The swinging blade of a pipe cutter needs a post on its far side. A return spring pulls on the post, and the post stops the blade if it runs on after a cut. Heights are from the blade's far face.

- Blade 3 mm thick, already hardened, with a 6 mm hole countersunk at 90° to 7.4 mm on the near face. That face must stay flush.
- Spring hook: 0.6 mm wire, 4.2 mm inside, pulling 3 to 12 N across the post. It must not slip off.
- Stop: a hollowed seat of 5 mm radius, reaching to about 1 mm from the blade's face. It takes a knock, no driven load.
- For blade changes the post passes a notch 11 mm wide and 5 mm high.
- 50,000 a year.

I rivet the stud in, because a screw would need a thread in a hardened blade. That means soft steel: 23MnB4, cold headed, left unhardened and blackened. Its 6 mm tenon is upset into the countersink until it ends flush.

A collar 10 mm across and 2.5 mm high fits the hollowed seat, so the knock is spread over an arc and not a line. The seat starts 1 mm up, which leaves 1.5 mm of overlap. The collar also backs the blade while the tenon is riveted.

Above the collar comes a rolled neck, 3.7 mm across and 1.1 mm long, with room for the 0.6 mm hook. The end beyond it is 4.6 mm, wider than the hook's 4.2 mm, so the hook stays in. The stud stands 4.7 mm high in all and clears the 5 mm notch.

The part in CadQuery (millimetres):

```python
"""Spring stud."""

import cadquery as cq

BLADE_T = 3
TENON_D, RIVET_D, COLLAR_D, COLLAR_H = 6, 7.4, 10, 2.5  # the stud is riveted flush into a countersink
STUD_D, STUD_H, NECK_D, NECK_L = 4.6, 4.7, 3.7, 1.1  # its neck keeps the spring's hook


def stud_profile(end):
    """From the spring's end to the blade's near face, at z = 0, with the rivet's end as given."""
    collar, neck = -BLADE_T - COLLAR_H, -BLADE_T - COLLAR_H - NECK_L
    return [(0, -BLADE_T - STUD_H), (STUD_D / 2, -BLADE_T - STUD_H), (STUD_D / 2, neck), (NECK_D / 2, neck), (NECK_D / 2, collar),
            (COLLAR_D / 2, collar), (COLLAR_D / 2, -BLADE_T), (TENON_D / 2, -BLADE_T), *end, (0, end[-1][1])]


end = ((TENON_D / 2, (TENON_D - RIVET_D) / 2), (RIVET_D / 2, 0))

stud = (
    cq.Workplane("XZ")
    .polyline(stud_profile(end))
    .close()
    .revolve(360, (0, 0, 0), (0, 1, 0))
)

result = stud
```
